A robot's forearm ends in this fork, between whose cheeks a tool head tilts from -125 to 120°. Measure from the point where tilt axis and forearm axis cross. The forearm's end face is 186 mm behind, with a 110 mm bore and eight M8 threads on 134 mm, four above and four below. A 6 mm dowel stands 8 mm out of that face, 67 mm to the left of the forearm axis.

On the tilt axis, 63 mm out, the left cheek takes a reducer (110 mm body, twelve M5 on 123 mm) and the right cheek a 60 mm trunnion (six M5 on 75 mm). The head needs 54 mm each side. Mitre shafts run in paired bearings that start 26 mm from their apex: one on the forearm axis (55 mm outside, apex 144 mm behind), one crosswise to the left at 144 mm and one to the right at 96 mm (both 47 mm). Rows of 51 mm spur gears, 75 to 85 mm out, link these to the tilt axis.

Everything runs in oil. Peaks are 600 N m in tilt and 400 N m in roll; 1,500 a year.

The cheeks must hold a gear train outside and leave the head free inside, so little metal is left between. At the reducer the web is 7 mm thick, and draft takes it to 5.4 mm at the outermost screws. M5 threads that short call for iron, so the fork is ductile iron, sand-cast on one core and milled from five sides.

Each cheek has a milled gear room 20 mm deep, closed by a cover on M4 screws: 14 on the left, 12 on the right. The cheek faces lie 89 mm from the centreline.

A 22 mm spigot centres the fork in the forearm. The eight M8 sit above and below the neck, where a key can reach them. At 17 kN each and a friction of 0.12 they hold 8 × 17 × 0.12 × 67 = 1,090 N m against 400. Two 8 mm drilled ways bring oil to the mitre gears, with a plug below.

The part in CadQuery (millimetres):

```python
"""Wrist body."""

from math import asin, cos, pi, radians, sin, tan
import cadquery as cq

DRAFT = 1.5
SLOPE = tan(radians(DRAFT))
LEAD_IN = 0.5
MARK_DEPTH = 1.5
SPIGOT_PLAY = 0.12
DOWEL_D, DOWEL_FLOAT = 6, 0.5  # a dowel that only clocks a piece stands in a slot, with this much room each way
PITCH = {4: 0.7, 5: 0.8}
TAP_DRILL = {4: 3.3, 5: 4.2}
CLEAR = {8: 9}
SPOT = {8: 14}
CENTRE = [(0, 0)]
UP, DOWN, LEFT, RIGHT, FRONT, REAR = (0, 0, 1), (0, 0, -1), (0, 1, 0), (0, -1, 0), (1, 0, 0), (-1, 0, 0)
WRIST_SEAM = -186
CONE_R = 79
WRIST_PCD = 134
WRIST_PILOT = 110
WRIST_SPIGOT = 22
WRIST_PLUG_X = -108
WRIST_PLUG_Z = -39
OIL_WAYS = [(-108, -14), (-108, 14)]
CHEEK_R = 88
CHEEK_IN = 56
CHEEK_OUT = 89
TAIL_R = 42
CHEEK_SEAT = 63
CHEEK_FLOOR = 69
SPUR_ROOM_R, SPUR_ROOM_TAIL = 70, 27
CROSS_5_X, CROSS_6_X = -144, -96  # the cross shafts
TRUNNION_D, TRUNNION_PCD = 60, 75
WRIST_GEAR_PITCH = 1.5 * (32 + 32) / 2
JOURNAL_Z = 26
MITRE_BEARING, HOLLOW_BEARING = "6005", "6006"
REDUCER_FLANGE, REDUCER_CASE, REDUCER_PCD = 133, 110, 123  # cycloidal reducer, 41 to 1, 245 N m
BEARINGS = {"6005": (25, 47, 12), "6006": (30, 55, 13)}
CIRCLIPS = {47: (49.5, 1.85), 55: (58, 2.15)}  # DIN 472: groove, slot


def seat(way, x=0, y=0, z=0):
    """A work plane at a point, facing one of the six ways."""
    return cq.Plane((x, y, z), LEFT if way[0] else FRONT, way)


def raised(plane, height):
    """The plane moved along its normal."""
    return cq.Plane(plane.origin + plane.zDir * height, plane.xDir, plane.zDir)


def polar(r, angle, centre=(0, 0)):
    return centre[0] + r * cos(radians(angle)), centre[1] + r * sin(radians(angle))


def ring(pcd, count, first=0):
    return [polar(pcd / 2, first + 360 * k / count) for k in range(count)]


def flip(points):
    """The same points, seen from the other side."""
    return [(u, -v, *rest) for u, v, *rest in points]


def oblong(u0, u1, v0, v1, r):
    return [(u0, v0, r), (u1, v0, r), (u1, v1, r), (u0, v1, r)]


def teardrop(r, tail_u, tail_r):
    """Corners round a circle at the origin and a smaller one behind it."""
    lean = asin((r - tail_r) / -tail_u)
    head, tail = r * tan(pi / 4 + lean / 2), tail_r * tan(pi / 4 - lean / 2)
    return [(r, -head, r), (r, head, r), (tail_u - tail_r, tail, tail_r), (tail_u - tail_r, -tail, tail_r)]


def corner_arcs(corners):
    """Start, middle and end of the arc at each corner (u, v, radius) of a closed outline."""
    points = [cq.Vector(c[0], c[1]) for c in corners]
    arcs = []
    for k, (corner, p) in enumerate(zip(corners, points)):
        r = corner[2] if len(corner) > 2 else 0
        if not r:
            arcs.append((p, None, p))
            continue
        a, b = (points[k - 1] - p).normalized(), (points[(k + 1) % len(points)] - p).normalized()
        half = a.getAngle(b) / 2
        arcs.append((p + a * (r / tan(half)), p + (a + b).normalized() * (r / sin(half) - r), p + b * (r / tan(half))))
    return arcs


def outline(plane, corners):
    """The closed wire round corners (u, v, radius)."""
    arcs = corner_arcs(corners)
    at = arcs[-1][2]
    wire = cq.Workplane(plane).moveTo(at.x, at.y)
    for start, middle, end in arcs:
        if (start - at).Length > 1e-6:
            wire = wire.lineTo(start.x, start.y)
        if middle is not None:
            wire = wire.threePointArc((middle.x, middle.y), (end.x, end.y))
        at = end
    return wire.close()


def grown(corners, by):
    """A convex, counterclockwise outline moved outward by a distance."""
    points = [cq.Vector(c[0], c[1]) for c in corners]
    out = []
    for k, (corner, p) in enumerate(zip(corners, points)):
        a, b = (p - points[k - 1]).normalized(), (points[(k + 1) % len(points)] - p).normalized()
        q = p + cq.Vector(a.y + b.y, -a.x - b.x) * (by / (1 + a.dot(b)))
        out.append((q.x, q.y, max(corner[2] + by, 0.5) if corner[2] else 0))
    return out


def prism(plane, corners, height):
    return outline(plane, corners).extrude(height)


def lofted(plane, sections):
    """A body through outlines at heights above a plane."""
    wires = [outline(raised(plane, height), corners).val() for height, corners in sections]
    return cq.Workplane(obj=cq.Solid.makeLoft(wires, True))


def drafted(plane, corners, height):
    """An outline drawn from the parting plane to both sides, with draft."""
    return lofted(plane, [(h, grown(corners, -abs(h) * SLOPE)) for h in (-height, 0, height)])


def revolved(plane, corners):
    """Corners (radius, height, corner radius) turned about the plane's normal."""
    profile = cq.Plane(plane.origin, plane.xDir, plane.yDir * -1)
    return outline(profile, corners).revolve(360, (0, 0, 0), (0, 1, 0))


def lying(plane, corners):
    """A round body whose axis lies in the parting: its two ends are roofed, for draft along the pull."""
    (r0, z0), (r1, z1) = corners[0][:2], corners[-1][:2]
    ends = drafted(cq.Plane(plane.origin, plane.zDir, UP), oblong(z0 - r0 * SLOPE, z1 + r1 * SLOPE, -200, 200, 0), 180)
    return revolved(plane, [(0, z0 - 6), (r0, z0 - 6), *corners[1:-1], (r1, z1 + 6), (0, z1 + 6)]).intersect(ends)


def sunk(plane, points, corners):
    """A turned form at each point."""
    form = revolved(cq.Plane.XY(), corners).val()
    return cq.Compound.makeCompound([form.moved(plane.location * cq.Location(cq.Vector(*at))) for at in points])


def stock(plane):
    """All stock above the plane."""
    return cq.Workplane(plane).rect(1400, 1400).extrude(30)


def bore(plane, d, depth):
    """A round seat, finished, with a lead-in."""
    return revolved(plane, [(0, -depth), (d / 2, -depth), (d / 2, -LEAD_IN), (d / 2 + LEAD_IN, 0), (0, 0)])


def drill_point(d):
    return d / 2 * tan(radians(20))


def drilled(plane, points, d, depth):
    return sunk(plane, points, [(0, -depth - drill_point(d)), (d / 2, -depth), (d / 2, 0), (0, 0)])


def reamed(plane, points, d, depth):
    pilot = d - 0.2
    return sunk(plane, points, [(0, -depth - 1 - drill_point(pilot)), (pilot / 2, -depth - 1), (pilot / 2, -depth), (d / 2, -depth), (d / 2, 0), (0, 0)])


def tapped(plane, points, m, depth, pitch=None, drill_to=None, through=False):
    pilot = m - pitch if pitch else TAP_DRILL[m]
    pitch = pitch or PITCH[m]
    drill_to = drill_to or depth + 3 * pitch
    depth += 2.5 * pitch * through
    return sunk(plane, points, [(0, -drill_to - drill_point(pilot)), (pilot / 2, -drill_to), (pilot / 2, -depth), (m / 2, -depth), (m / 2, 0), (0, 0)])


def spotted(plane, points, d, above):
    """Flat seats for screw heads, down to the plane."""
    return sunk(plane, points, oblong(0, d / 2, 0, above, 0))


def bevel_seat(plane, mouth, clear_to, name=MITRE_BEARING):
    """The seat of a bevel shaft's two bearings, with a DIN 472 groove; the plane lies at the apex."""
    _, d, width = BEARINGS[name]
    groove, slot = CIRCLIPS[d]
    clip_z = JOURNAL_Z + 2 * width  # where the two bearings end
    return revolved(plane, [
        (0, clear_to), (45 / 2, clear_to), (45 / 2, JOURNAL_Z),  # room for the bevel gear
        (d / 2, JOURNAL_Z), (d / 2, clip_z),
        (groove / 2, clip_z), (groove / 2, clip_z + slot), (d / 2, clip_z + slot),
        (d / 2, mouth - LEAD_IN), (d / 2 + LEAD_IN, mouth), (0, mouth),
    ])


def wrist_cover_screws(tail):
    """51 apart at most."""
    head, end = polar(CHEEK_R - 8, 111), polar(TAIL_R - 7, 111, (tail, 0))
    spans = round(-tail / WRIST_GEAR_PITCH)
    edge = [(head[0] + (end[0] - head[0]) * k / spans, head[1] + (end[1] - head[1]) * k / spans) for k in range(1, spans + 1)]
    return [*(polar(CHEEK_R - 8, a) for a in range(-111, 112, 37)), *edge, *flip(edge), (tail - TAIL_R + 7, 0)]


TRUNNION_SCREWS = ring(TRUNNION_PCD, 6, 30)
REDUCER_SCREWS = ring(REDUCER_PCD, 12, 15)
WRIST_SCREWS = [polar(WRIST_PCD / 2, side + a) for side in (-90, 90) for a in (-27, -9, 9, 27)]
WRIST_COVER_DOWELS = [polar(CHEEK_R - 8, a) for a in (-92, 92)]
WRIST_PLUG = seat(DOWN, WRIST_PLUG_X, 0, WRIST_PLUG_Z)


def wrist_body_outside():
    # the fork's gap, in which the tilt housing swings
    edge = [(-66, 17, 10), (-85, 26, 6), (-97, 42, 6), (-140, 42, 0), (-140, 110, 0), (110, 110, 0)]
    gap = prism(seat(RIGHT, y=100), [*edge, *flip(edge)[::-1]], 200).intersect(
        lofted(cq.Plane.XY(), [(z, oblong(-150, 120, -CHEEK_IN - abs(z) * SLOPE, CHEEK_IN + abs(z) * SLOPE, 0)) for z in (-100, 0, 100)])
    )
    sides = [(WRIST_SEAM - 5, -55, 0), (CROSS_6_X - 44, -CHEEK_OUT - 5, 12), (120, -CHEEK_OUT - 5, 0), (120, CHEEK_OUT + 5, 0), (WRIST_SEAM - 5, CHEEK_OUT + 5, 0)]
    neck = [(WRIST_PILOT / 2 + 2.5, WRIST_SEAM - WRIST_SPIGOT - 2.5), (WRIST_PILOT / 2 + 3, WRIST_SEAM - 12), (CONE_R, WRIST_SEAM - 5.5), (CONE_R, WRIST_SEAM + 34, 30), (38, -119)]
    return (
        prism(seat(RIGHT, y=100), teardrop(CHEEK_R, CROSS_5_X, TAIL_R), 200)
        .intersect(drafted(cq.Plane.XY(), sides, 100))
        .cut(gap)
        .union(lying(seat(FRONT), neck))
    )


def wrist_body_room():
    return (
        lying(seat(FRONT), [(19, WRIST_SEAM - WRIST_SPIGOT - 31), (19, CROSS_6_X - 2)])
        .union(lying(seat(LEFT, CROSS_5_X), [(18, 6), (18, CHEEK_OUT + 30)]))
        .union(lying(seat(RIGHT, CROSS_6_X), [(18, 6), (18, CHEEK_OUT + 30)]))
    )


joint = seat(REAR, WRIST_SEAM)
spigot_r = (WRIST_PILOT - SPIGOT_PLAY) / 2
body = wrist_body_outside().cut(wrist_body_room())

# end of the spigot, spigot and joint face
body = body.cut(stock(raised(joint, WRIST_SPIGOT)))
body = body.cut(revolved(joint, [(spigot_r, 0), (100, 0), (100, WRIST_SPIGOT), (spigot_r - LEAD_IN, WRIST_SPIGOT), (spigot_r, WRIST_SPIGOT - LEAD_IN)]))
body = body.cut(bevel_seat(seat(REAR, CROSS_5_X), CROSS_5_X - WRIST_SEAM + WRIST_SPIGOT, CROSS_5_X - CROSS_6_X, HOLLOW_BEARING))

# screws to the forearm, and the slot of a dowel
body = body.cut(drilled(joint, WRIST_SCREWS, CLEAR[8], 26))
body = body.cut(cq.Workplane(joint).center(WRIST_PCD / 2, 0).slot2D(DOWEL_D + 2 * DOWEL_FLOAT, DOWEL_D).extrude(-9))

for way, tail in ((LEFT, CROSS_5_X), (RIGHT, CROSS_6_X)):
    cover = raised(seat(way), CHEEK_OUT)
    body = body.cut(stock(cover))
    # room for the spur gears
    body = body.cut(prism(raised(seat(way), CHEEK_FLOOR), teardrop(SPUR_ROOM_R, tail, SPUR_ROOM_TAIL), CHEEK_OUT - CHEEK_FLOOR))
    body = body.cut(bevel_seat(seat(way, tail), CHEEK_FLOOR, 4))
    # screws and dowels of the cover
    body = body.cut(tapped(cover, wrist_cover_screws(tail), 4, 9.5))
    body = body.cut(reamed(cover, WRIST_COVER_DOWELS, DOWEL_D, 11))

# flange seat, bore and screws on axis 5
for way, flange, pilot, screws in ((LEFT, REDUCER_FLANGE + 3, REDUCER_CASE, REDUCER_SCREWS), (RIGHT, 90, TRUNNION_D, TRUNNION_SCREWS)):
    cheek = raised(seat(way), CHEEK_SEAT)
    body = body.cut(cq.Workplane(cheek).circle(flange / 2).extrude(CHEEK_FLOOR - CHEEK_SEAT))
    body = body.cut(bore(cheek, pilot, CHEEK_SEAT - CHEEK_IN + 1))
    body = body.cut(tapped(cheek, screws, 5, CHEEK_SEAT - CHEEK_IN, through=True))

# screw heads
body = body.cut(spotted(seat(FRONT, WRIST_SEAM + 25), WRIST_SCREWS, SPOT[8], 40))

# oil ways to the mitre gears, and their plug: M10 x 1, for DIN 908 plugs
body = body.cut(drilled(seat(LEFT, y=CHEEK_FLOOR), OIL_WAYS, 8, CHEEK_FLOOR - 12))
body = body.cut(spotted(WRIST_PLUG, CENTRE, 16, 4))
body = body.cut(tapped(WRIST_PLUG, CENTRE, 10, 11, pitch=1, drill_to=19))

# zero mark of axis 5
mark = seat(FRONT, CHEEK_R, CHEEK_IN - 3)
body = body.cut(lofted(mark, [(r - MARK_DEPTH, oblong(-r, 15 + r, -r, r, r)) for r in (0.1, MARK_DEPTH + 2)]))

result = body
```
